For a doll's felt hat, design the long loose end of its ribbon. It is sewn under the brim at a point 18.7 mm to the doll's right of the spot where the brim rests on the head, and there the brim's edge is about 2 mm further out. The brim is flat there from front to back but slopes down 10° toward that edge. The ribbon should show its broad side to the front, hang plumb and end level, although its fixing is tilted. The doll's shoulder lies 37 mm below. The hat bobs 12 mm up to five times a second in a dry room, and one ribbon is needed for each of 500 dolls a year.

A ribbon cut square to its fixing would hang 10° out of plumb on this brim. So the outline is cut on the skew: it leans 12.5° from the square of the fold, which brings it to 2.5° from plumb, and its lower end is cut at 10° so that it hangs level. That is not yet plumb: the lower end hangs 1.5 mm too far out. It must move in by that much, along its level cut, so that the outline leans 10°.

The piece is cut flat from 0.5 mm fabric. At the top it is 3 mm wide, which keeps it inside the brim's edge, and it widens to 8 mm at the end. Its length of 35 mm stops just above shoulder height.

A 4 mm tab is folded back through a right angle, with a 1 mm inner radius, and lies flat against the underside of the brim. The stitches go through this tab, out of sight from the front.

The part in FreeCAD (millimetres):

```python
"""Ribbon tail.

The origin lies on the brim's underside, at the middle of the ribbon's width and on its front face.
z stands square to the tilted brim, -y points to the front and -x to the doll's right.
"""

import math

import FreeCAD as App
import Part
from FreeCAD import Vector

CLOTH = 0.5
HAT_TILT = 10
RIBBON_TAIL_L = 35
RIBBON_TAIL_W = (3, 8)
RIBBON_TAB = 4


def polar(radius, angle):
    return radius * math.cos(math.radians(angle)), radius * math.sin(math.radians(angle))


RIBBON_FOLD = 1


def ribbon_tail_outline():
    """The long end below its fold, hanging plumb from the tilted brim."""
    top, end = (w / 2 for w in RIBBON_TAIL_W)
    start = -RIBBON_FOLD - CLOTH
    across_x, across_z = polar(1, -HAT_TILT)
    down_x, down_z = polar(RIBBON_TAIL_L, -92 - HAT_TILT)
    across, down = Vector(across_x, 0, across_z), Vector(down_x, 0, down_z)
    return [Vector(-top, 0, start), down - across * end, down + across * end, Vector(top, 0, start)]


def tab_profile():
    """The fold and the tab under the brim, seen from the side."""
    drop = RIBBON_FOLD + CLOTH
    x = -RIBBON_TAIL_W[0] / 2

    def fold_middle(radius):
        across, up = polar(radius, 135)
        return Vector(x, drop + across, -drop + up)

    front = Vector(x, 0, -drop)
    back = Vector(x, CLOTH, -drop)
    under = Vector(x, drop, -CLOTH)
    end_under = Vector(x, drop + RIBBON_TAB, -CLOTH)
    end_top = Vector(x, drop + RIBBON_TAB, 0)
    top = Vector(x, drop, 0)
    edges = [
        Part.LineSegment(front, back).toShape(),
        Part.Arc(back, fold_middle(RIBBON_FOLD), under).toShape(),
        Part.LineSegment(under, end_under).toShape(),
        Part.LineSegment(end_under, end_top).toShape(),
        Part.LineSegment(end_top, top).toShape(),
        Part.Arc(top, fold_middle(drop), front).toShape(),
    ]
    return Part.Face(Part.Wire(edges))


tab = tab_profile().extrude(Vector(RIBBON_TAIL_W[0], 0, 0))

outline = ribbon_tail_outline()
tail = Part.Face(Part.makePolygon(outline + outline[:1])).extrude(Vector(0, CLOTH, 0))

result = tab.fuse(tail).removeSplitter()
Part.show(result)
```
